Water boils in this upright tube, the body of a coffee machine's heater. Everything else is brazed to it or plugged into it. Datum: tube axis; z = 0 at the bracket under the heater.

- Mounting flange: bore 37.5, z = 0 to 6.35
- Heating coil, 1,800 W: inside diameter 37.4, sheath 8.5, turns centred from z = 35 to 106.5
- Top cap: disc 35 across, 2.28 thick, top face at z = 117.3
- Inlet nipple: 10.6 across, radial, at z = 20
- Removable plug: collar top at z = 2, body 33.5 across up to z = 11, O-ring groove 30.5 across at z = 5 to 7.7, cord 2; squeeze 15 to 25%
- Heat must spread quickly to the top, where a thermostat sits
- Hard water, about 115 °C
- 3,000 a year

1,800 W through some 72 mm of bore is 0.24 W/mm². Across this wall copper drops about 1.5 K and stainless nearly 40 K, and copper also takes heat up to the thermostat fastest. I start from stock copper tube, 38.1 × 32.6 mm, so the bore needs no work over most of its length.

Turning both ends down to 37.3 leaves a band of full diameter between two shoulders. The flange stops against the lower one, the coil against the upper one, and neither needs a jig for height in the furnace. A rebate 35.2 across takes the cap flush.

The plug's seat is bored to 33.7 mm after brazing, when the heat can no longer distort it. The O-ring then has 1.6 mm for its 2 mm cord, a squeeze of 20%. A flared mouth leads it in. The inlet hole is 10.7 mm, for a close brazing gap.

CAD program (CadQuery, mm):

```python
"""Heater tube. Here z = 0 is the tube's lower end, 2.3 above the brief's datum at the bracket."""

import cadquery as cq

TUBE_PLAY = 0.2
TUBE_D, TUBE_BORE, TUBE_Z, TUBE_L, SEAT_D, SEAT_L, SEAT_LEAD = 38.1, 32.6, 2.3, 115, 33.7, 11, 1.5
STEP_D, CAP_D, BRAZE_PLAY = 37.3, 35, 0.1  # flange and coil each slide onto a step of the tube, as far as its shoulder; the cap lies in a rebate
FLANGE_T = 6.35
SENSE_T = 2.28
INLET_D = 10.6
INLET_Z = 20
COIL_Z = 35
STEP_L = FLANGE_T - TUBE_Z
COIL_STOP = COIL_Z - TUBE_Z - 1.8

outer, step, rebate, seat, bore = TUBE_D / 2, STEP_D / 2, (CAP_D + TUBE_PLAY) / 2, SEAT_D / 2, TUBE_BORE / 2

tube = (
    cq.Workplane("XZ")
    .polyline([
        (seat + 0.5, 0), (step, 0), (step, STEP_L), (outer, STEP_L),
        (outer, COIL_STOP), (step, COIL_STOP), (step, TUBE_L - SEAT_LEAD), (step - 0.4, TUBE_L),
        (rebate, TUBE_L), (rebate, TUBE_L - SENSE_T), (bore, TUBE_L - SENSE_T),
        (bore, SEAT_L), (seat, SEAT_L), (seat, SEAT_LEAD),
    ])
    .close()
    .revolve(360, (0, 0, 0), (0, 1, 0))
)

inlet = (
    cq.Workplane("XZ", origin=(0, -outer, INLET_Z - TUBE_Z))
    .circle((INLET_D + BRAZE_PLAY) / 2)
    .extrude(6, both=True)
)

result = tube.cut(inlet)
```
